This housing holds the gears of a steered drive wheel and carries the wheel's load. Steering axis at x = 0; z from the floor; axle along x at z = 115.
- Wheel 230 x 75 at x = 0, hollow to 170 diameter from x = -8
- Axle: seal 72 x 8; taper bearing cup 68, back at x = 25; crown wheel 135; side cover with 146 spigot at x = 134, six M6 on 159
- Upright shaft at x = 88: two taper cups 52 with a spacer between, from z = 199.25 to 250; clamping ring, four M5 on 70
- Spur gears 44 at x = 0, z = 258 to 284, and 140 at x = 88, z = 258 to 282; flat lid at z = 298, M8 screws, two 8 mm dowels
- 10 kN on the wheel, 3.9 kN of drive force at the floor
- Oil-filled, with an M14 x 1.5 filling plug
- 150 a year

Two crossing shafts, an oil bath and a load path in one body call for a casting. At 150 a year that means sand, in ductile iron, which bears shocks from the floor.

The case is a barrel round the axle, a neck round the upright shaft and a pan for the spur gears. The neck is the narrowest link, 84 mm round 52 mm bores. Wheel load and drive force bend it with about 1.3 kN m, near 30 MPa with the direct load.

The pan's underside starts at z = 236, 6 mm over the tyre. The barrel's 142 mm room clears the crown wheel by 3.5 mm, and a slimmer nose reaches into the hollow wheel. Pan walls of 16 mm leave 4 mm on either side of the M8 threads.

The mould parts through both shafts' axes. Pattern and core box have 5 mm radii in the inside corners: in sharp ones at the neck's ends the 30 MPa would peak, and the iron could crack as it cools. The neck's foot has 3 mm, as the barrel reaches only 4 mm past it on either side; there the 30 MPa can rise to about 70, which ductile iron bears. To carry that radius, the barrel keeps its full diameter to its back, 4.5 mm from the wheel. The ring's face is cut 0.4 mm low, so the upper cup stands proud and is clamped. The ledge under the lower cup has a 48 mm bore: the bearing's cage stands out of the cup there, and could rub in a bore of 46 mm. That still leaves the cup a ledge 2 mm wide. The filling plug at z = 274 sets an oil level in which the spur gears dip.

CAD program (CadQuery, mm):

```python
"""Gear case."""

import math
import cadquery as cq

SIDES = (-1, 1)
DOWEL_8 = 7.97
WHEEL_D = 230
AXLE_Z = WHEEL_D // 2
SPUR_M = 2
SPUR_Z1 = 20
SPUR_Z2 = 68
PINION_X = SPUR_M * (SPUR_Z1 + SPUR_Z2) // 2
BARREL_D, BARREL_BORE, CASE_NOSE, CASE_BACK, CASE_FACE, CASE_PCD = 172, 146, 12, 42, 134, 159
PAN_LOW, PAN_FLOOR, PAN_TOP, PAN_WALL, PAN_ROOM = 236, 250, 298, 16, (74, 152)
NECK_D = 84
CAST_R, FOOT_R = 5, 3  # in the casting's inside corners, and where the neck stands on the barrel
BEARINGS = {"32008": (40, 68, 19, 19, 14.5), "30206": (30, 62, 17.25, 16, 14), "30205": (25, 52, 16.25, 15, 13)}  # ISO 355: d, D, T, B, C
N7 = 0.03
AXLE_SHOULDER = 25
PINION_SHOULDER = 196
CUP_NIP = 0.4


def polar(r, angle, centre=(0, 0)):
    return centre[0] + r * math.cos(math.radians(angle)), centre[1] + r * math.sin(math.radians(angle))


def circle_of(pcd, count, first=0):
    return [polar(pcd / 2, first + 360 * k / count) for k in range(count)]


def outline(points, corner, r):
    """A face within corners (x, y), one of them rounded."""
    return (
        cq.Sketch()
        .polygon([*points, points[0]])
        .vertices(cq.NearestToPointSelector((*corner, 0)))
        .fillet(r)
    )


def two_circles(d0, d1, apart, z):
    """The belt round two circles, at the origin and along x."""
    lean = math.degrees(math.acos((d0 - d1) / 2 / apart))
    a, b = [polar(d0 / 2, t) for t in (lean, 180, -lean)], [polar(d1 / 2, t, (apart, 0)) for t in (-lean, 0, lean)]
    return (
        cq.Workplane("XY", origin=(0, 0, z))
        .moveTo(*a[0])
        .threePointArc(a[1], a[2])
        .lineTo(*b[0])
        .threePointArc(b[1], b[2])
        .close()
    )


def pinion_boss(d, z0, z1):
    """A cylinder on the pinion's axis."""
    return cq.Workplane("XY", origin=(PINION_X, 0, z0)).circle(d / 2).extrude(z1 - z0)


def drill(body, d, points, face, depth):
    """Holes into a face."""
    return body.cut(face.pushPoints(points).circle(d / 2).extrude(-depth))


PITCH = {3: 0.5, 4: 0.7, 5: 0.8, 6: 1, 8: 1.25, 10: 1.5, 12: 1.75, 16: 2}


def tap(body, d, points, face, depth):
    """Blind threads, drilled three pitches deeper."""
    body = drill(body, d, points, face, depth)
    return drill(body, d - PITCH[d], points, face, depth + 3 * PITCH[d])


LID_SCREWS_CASE = [polar((PAN_ROOM[1] + PAN_WALL) / 2, s * a, (PINION_X, 0)) for a in (22, 66, 110) for s in SIDES] + [polar((PAN_ROOM[0] + PAN_WALL) / 2, s * 140) for s in SIDES]
CASE_DOWELS = [polar((PAN_ROOM[1] + PAN_WALL) / 2, a, (PINION_X, 0)) for a in (44, -88)]  # they hold the spur gears' centres
CASE_SCREWS = circle_of(CASE_PCD, 6)
RETAINER_SCREWS = circle_of(70, 4, 45)
FILLER_X = PINION_X + PAN_ROOM[1] / 2 + PAN_WALL - 2
FILLER_Z = 274
BARREL_ROOM, BARREL_BACK, SEAL = 142, 52, (50, 72, 8)
PINION_SEAT, PINION_BORE, WHEEL_SEAT = PINION_SHOULDER + BEARINGS["30205"][2] - BEARINGS["30205"][4], BEARINGS["30205"][1] - N7, BEARINGS["32008"][1] - N7


def case_body():
    """The outside of the gear case, parted at y = 0."""
    pan = two_circles(*[d + 2 * PAN_WALL for d in PAN_ROOM], PINION_X, PAN_LOW).extrude(PAN_TOP - PAN_LOW)
    limits = (
        cq.Workplane("YZ")
        .polyline([(0, PAN_LOW), (100, PAN_LOW + 4), (100, PAN_TOP + 20), (-100, PAN_TOP + 20), (-100, PAN_LOW + 4)])
        .close()
        .extrude(2000, both=True)
    )
    neck_outline = outline(
        [(0, AXLE_Z), (NECK_D / 2, AXLE_Z), (NECK_D / 2, PAN_LOW - 1), (NECK_D / 2 + 25, PAN_LOW + 4), (NECK_D / 2 + 25, PAN_LOW + 8), (0, PAN_LOW + 8)],
        (NECK_D / 2, PAN_LOW - 1),
        CAST_R,
    )
    neck = (  # it flares into the pan's underside
        cq.Workplane("XZ", origin=(PINION_X, 0, 0))
        .placeSketch(neck_outline)
        .revolve(360, (0, 0, 0), (0, 1, 0))
    )
    barrel_outline = outline(
        [(CASE_NOSE, 0), (CASE_NOSE, 48), (CASE_BACK - 3, 49), (CASE_BACK, BARREL_D / 2), (CASE_FACE, BARREL_D / 2), (CASE_FACE, 0)],
        (CASE_BACK - 3, 49),
        CAST_R,
    )
    barrel = (
        cq.Workplane("XY", origin=(0, 0, AXLE_Z))
        .placeSketch(barrel_outline)
        .revolve(360, (0, 0, 0), (1, 0, 0))
    )
    return pan.intersect(limits).union(neck).union(barrel)


def case_room(past=0.0):
    """What the core leaves hollow; past lengthens it into its prints."""
    pan = (
        two_circles(*PAN_ROOM, PINION_X, PAN_FLOOR + 2)
        .extrude(PAN_TOP - PAN_FLOOR - 2 + past)
        .faces("<Z")
        .edges()
        .fillet(CAST_R)
    )
    barrel_outline = outline(
        [(BARREL_BACK, 0), (BARREL_BACK, BARREL_ROOM / 2), (CASE_FACE + past, BARREL_ROOM / 2), (CASE_FACE + past, 0)],
        (BARREL_BACK, BARREL_ROOM / 2),
        CAST_R,
    )
    barrel = (
        cq.Workplane("XY", origin=(0, 0, AXLE_Z))
        .placeSketch(barrel_outline)
        .revolve(360, (0, 0, 0), (1, 0, 0))
    )
    nose = (
        cq.Workplane("YZ", origin=(CASE_NOSE - past, 0, AXLE_Z))
        .circle(54 / 2)
        .extrude(BARREL_BACK + 1 - CASE_NOSE + past)
    )
    return pan.union(pinion_boss(40, AXLE_Z, PAN_FLOOR + 4)).union(barrel).union(nose)


case = case_body().cut(case_room(1))

# the seats along the wheel's axle: (x, radius)
axle_seats = (
    cq.Workplane("XY", origin=(0, 0, AXLE_Z))
    .polyline([
        (CASE_NOSE, 0),
        (CASE_NOSE, SEAL[1] / 2 + 1),
        (CASE_NOSE + 1, SEAL[1] / 2),
        (CASE_NOSE + SEAL[2] + 1, SEAL[1] / 2),
        (CASE_NOSE + SEAL[2] + 1, 60 / 2),
        (AXLE_SHOULDER, 60 / 2),
        (AXLE_SHOULDER, WHEEL_SEAT / 2),
        (CASE_FACE - 14, WHEEL_SEAT / 2),
        (CASE_FACE - 14, BARREL_BORE / 2),
        (CASE_FACE - 1, BARREL_BORE / 2),
        (CASE_FACE, BARREL_BORE / 2 + 1),
        (CASE_FACE, 0),
    ])
    .close()
    .revolve(360, (0, 0, 0), (1, 0, 0))
)
case = case.cut(axle_seats)

for d, low in ((48, AXLE_Z + 40), (PINION_BORE, PINION_SEAT), (90, PAN_FLOOR - CUP_NIP)):  # 48 clears the lower bearing's cage
    case = case.cut(pinion_boss(d, low, PAN_TOP))

filler = cq.Workplane("YZ", origin=(FILLER_X, 0, FILLER_Z))
case = case.cut(filler.circle(24 / 2).extrude(10))
case = drill(case, 14, [(0, 0)], filler, 20)  # M14 x 1.5

top = cq.Workplane("XY", origin=(0, 0, PAN_TOP))
case = tap(case, 8, LID_SCREWS_CASE, top, 18)
case = drill(case, DOWEL_8, CASE_DOWELS, top, 10)
case = tap(case, 5, RETAINER_SCREWS, cq.Workplane("XY", origin=(PINION_X, 0, PAN_FLOOR - CUP_NIP)), 10)
case = tap(case, 6, CASE_SCREWS, cq.Workplane("YZ", origin=(CASE_FACE, 0, AXLE_Z)), 17)


def at_foot(e):
    """Whether an edge is where the neck stands on the barrel."""
    start = e.startPoint()
    return e.geomType() not in ("LINE", "CIRCLE") and abs(math.hypot(start.x - PINION_X, start.y) - NECK_D / 2) < 0.01


case = case.edges().filter(at_foot).fillet(FOOT_R)  # cast, but drawn last, so that no cut has to cross it

result = case
```
